The roof of an incubator's liner, 860 mm wide and 667 mm deep, is at 50 °C under a steel equipment plate 50 mm above it, in a 20 °C room, and needs insulation that lets no more than 15 W through outside the blower's area. Measured from the middle of the roof's front edge, the blower's mounting plate covers x = −5 to 370 mm and y = 290 to 645 mm and must lift straight out through an opening in the equipment plate from x = −13 to 378 and y = 282 to 653; behind the roof, and level with it, stands the 48 mm thick insulation of the back wall, and a downward flange of the equipment plate has its inner face at y = 713.8. Yearly need: 400.

Two things shape this slab: it must fill the gap, and it must not hold the blower captive. It is 50 mm thick, the full height between roof and equipment plate, so no air layer is left to circulate.

Over the liner, less the opening, 0.43 m² remains. With foam of 0.04 W/mK (assumed), the loss is 0.04 / 0.05 × 0.43 × 30 = 10 W.

The slab is 860 mm wide, like the roof, but 710 mm deep. It reaches 43 mm over the top edge of the back insulation, which closes the joint between them, and stops 3.8 mm short of the flange.

Its opening, 391 × 371 mm, matches the one in the equipment plate. That leaves 8 mm round the blower's plate, which comes out without tearing the foam. The narrowest strip beside the opening is 52 mm wide, so the slab can stay in one piece. An enclosed opening can't be reached by a straight saw cut from the edge, so it is routed.

CAD program (build123d, mm):

```python
"""Top batt. The origin is at the height of the roof, 20 mm in front of the middle of its front edge."""

from build123d import *

CUT = Mode.SUBTRACT
DEPTH = 737
LINER_X = 430
LINER_Y = (20, 687)
BATT = 50
WELL_X = (-5, 370)
WELL_Y = (310, 665)
WELL_PLAY = 8


def block(xs, ys, zs, mode=Mode.ADD):
    with Locations((min(xs), min(ys), min(zs))):
        Box(*(abs(b - a) for a, b in (xs, ys, zs)), align=Align.MIN, mode=mode)


def strip(across, high, mode=Mode.ADD):
    with Locations((across[0], high[0])):
        Rectangle(across[1] - across[0], high[1] - high[0], align=Align.MIN, mode=mode)


def well():
    """The opening over the blower plate."""
    with BuildSketch() as s:
        strip(WELL_X, WELL_Y)
        offset(amount=WELL_PLAY)
    return s.sketch


with BuildPart() as p:
    block((-LINER_X, LINER_X), (LINER_Y[0], DEPTH - 7), (0, BATT))
    extrude(well(), BATT, mode=CUT)

result = p.part
```
